The robot's battery pack lies flat on a 3 mm steel base plate and must not shift. This piece holds one end of it, and the same piece serves both ends: 4,000 a year.

Datum: the foot of the pack's end face, on its centre line. The plate has M5 nuts 12 mm to each side, 17 mm out from that face. The pack's front face has M5 threads 12 mm to each side, 27 mm up. At the rear, the same places have tapered pins, 5.2 mm thick at the root and 6 mm long.

The plate ends 32 mm before the front face, and a socket on the pack begins 33 mm to one side. The driver for the plate's screws comes straight down from above. The pack weighs 5 kg; an emergency stop pushes it with 13 N. Dry, indoors.

One angle has to suit threads at one end and pins at the other, so both legs get plain 5.5 mm holes. They pass an M5 screw, and leave 0.15 mm all round at the pin's 5.2 mm root.

The load is small. With all 13 N at 27 mm height, the bend sees 13 × 27 / (44 × 3² / 6) = 5 MPa. So 3 mm galvanised sheet is ample; it is laser cut, bent once, and needs no coating indoors.

The upright is 38 mm high, 11 mm above its holes. The foot is 27 mm long, 10 mm beyond its holes and 5 mm short of the plate's end. The foot's screws stand 17 mm out, so their heads lie on flat metal clear of the bend, and a driver passes the heads in the upright. At 44 mm wide the bracket stays 11 mm clear of the socket.

CAD program (CadQuery, mm):

```python
"""Battery bracket. Its back lies on y = 0. The rear one takes the pack's two pins; the front one is screwed to the pack, and slides out with it once its foot is unscrewed from the plate."""

import cadquery as cq

PLATE_T = 3
BRACKET_W, BRACKET_FOOT, BRACKET_H, BRACKET_HOLES = 44, 27, 38, (24, 17, 27)  # the holes' pitch, reach and height
CLEAR = {3: 3.4, 4: 4.5, 5: 5.5, 6: 6.6}
SIDES = (-1, 1)


def pair(at):
    """A place on the right, and its image on the left."""
    return [(s * at[0], at[1]) for s in SIDES]


pitch, reach, height = BRACKET_HOLES
bracket = (
    cq.Workplane("YZ")
    .polyline([
        (-BRACKET_FOOT, 0),
        (0, 0),
        (0, BRACKET_H),
        (-PLATE_T, BRACKET_H),
        (-PLATE_T, PLATE_T),
        (-BRACKET_FOOT, PLATE_T),
    ])
    .close()
    .extrude(BRACKET_W / 2, both=True)
)
# bent at an inner radius of PLATE_T
bracket = bracket.edges("|X").edges(cq.selectors.NearestToPointSelector((0, -PLATE_T, PLATE_T))).fillet(PLATE_T)
bracket = bracket.edges("|X").edges(cq.selectors.NearestToPointSelector((0, 0, 0))).fillet(2 * PLATE_T)

foot_holes = cq.Workplane("XY").pushPoints(pair((pitch / 2, -reach))).circle(CLEAR[5] / 2).extrude(PLATE_T)
back_holes = cq.Workplane("XZ").pushPoints(pair((pitch / 2, height))).circle(CLEAR[5] / 2).extrude(PLATE_T)

result = bracket.cut(foot_holes).cut(back_holes)
```
